Each end of an open toothed belt is looped round a post and laid back on itself, teeth into teeth. The part wanted here holds the two layers together.

- Belt: 6 mm wide, 2 mm pitch, 2.0 mm thick where the two layers mesh.
- Pull in the running belt: 155 N at worst. The loop shares it between its two sides, so the meshed teeth must pass on about 78 N.
- Datum: the belt's middle. On one side the block that carries the post begins 5.5 mm away; the other side is open.
- It moves with the belt's end and must not cut the belt.
- Teams must be able to open it with a hex key, shift the belt by one tooth and close it again, without a loose nut to drop.
- Used indoors. Two per slide, 400 a year.

One side is nearly closed by the block, so the clamp can have its screw only on the open side. I lay a flat plate on each face of the doubled belt and draw the two together with one M4 screw, 7.5 mm from the belt's middle. The plates end 3.5 mm past the middle and clear the block by 2 mm.

A steel ring round the screw, between the plates, sets the gap. It is 4.3 mm inside, 8 mm outside and 1.8 mm thick, which squeezes the 2.0 mm of meshed belt by a tenth and keeps the teeth engaged. The plates are 10 mm wide and cover five teeth, so each passes on about 16 N.

The plates are 1.5 mm DC01 steel, laser cut, tumbled to remove the sharp edges, and zinc plated. The ring is turned from steel bar and plated with them. Both plates have the same outline. The screw's plate has a 4.3 mm clearance hole. The nut's plate, which the program draws, has a 5.4 mm hole for a self-clinching nut, which stays in place when a team opens the clamp. The plate's round end leaves 2.3 mm of metal about that hole, so the nut is pressed in with a close die.

A single strip, folded round the belt's inner edge, would be one piece instead of three, but it misses two needs. With the screw out, the fold still holds the gap near 1.8 mm, but the belt's teeth are 0.75 mm high and need 2.75 mm to pass each other, so a team can't shift the belt. Nor does anything stop the strip's two ears: they start to bend for good at about 73 N (10 x 1.5² / 6 x 200 MPa / 10.3 mm), while an M4 screw at 1 N m pulls with about 1,250 N, and so they crush the belt's edge.

With the plates, the screw tightens on the ring and presses it with about 46 MPa (1,250 N / 27 mm², beside the nut's hole), far below the steel's 200 MPa. Two turns back open the gap to 3.2 mm with the ring and the nut still held. Without a fold the plates can turn with the screw and, once it is loose, slip off the belt toward the open side, so a team must hold both by their edges, square across the belt, while it turns the key.

CAD program (build123d, mm):

```python
"""Nut's plate of the belt clamp. The doubled belt runs along x above it; the screw is the z axis, its head above."""

from build123d import *

CLAMP_T = 1.5
CLAMP_W = 10
CLAMP_GAP = 1.8  # squeezes the meshed belt, 2 thick, by a tenth
CLAMP_END = 3.5  # end of the plates from the belt's middle
CLAMP_SCREW = 7.5  # the screw, on the other side
CLINCH_HOLE = 5.4  # for a self-clinching M4 nut; the plate is narrow for it, so it is pressed in a close die. The screw's plate has 4.3 here

with BuildPart() as plate:
    with BuildSketch(Plane.XY.offset(-CLAMP_GAP / 2)):
        Circle(CLAMP_W / 2)  # round end
        Rectangle(CLAMP_W, CLAMP_SCREW + CLAMP_END, align=(Align.CENTER, Align.MIN))
        Circle(CLINCH_HOLE / 2, mode=Mode.SUBTRACT)
    extrude(amount=-CLAMP_T)

result = plate.part
```
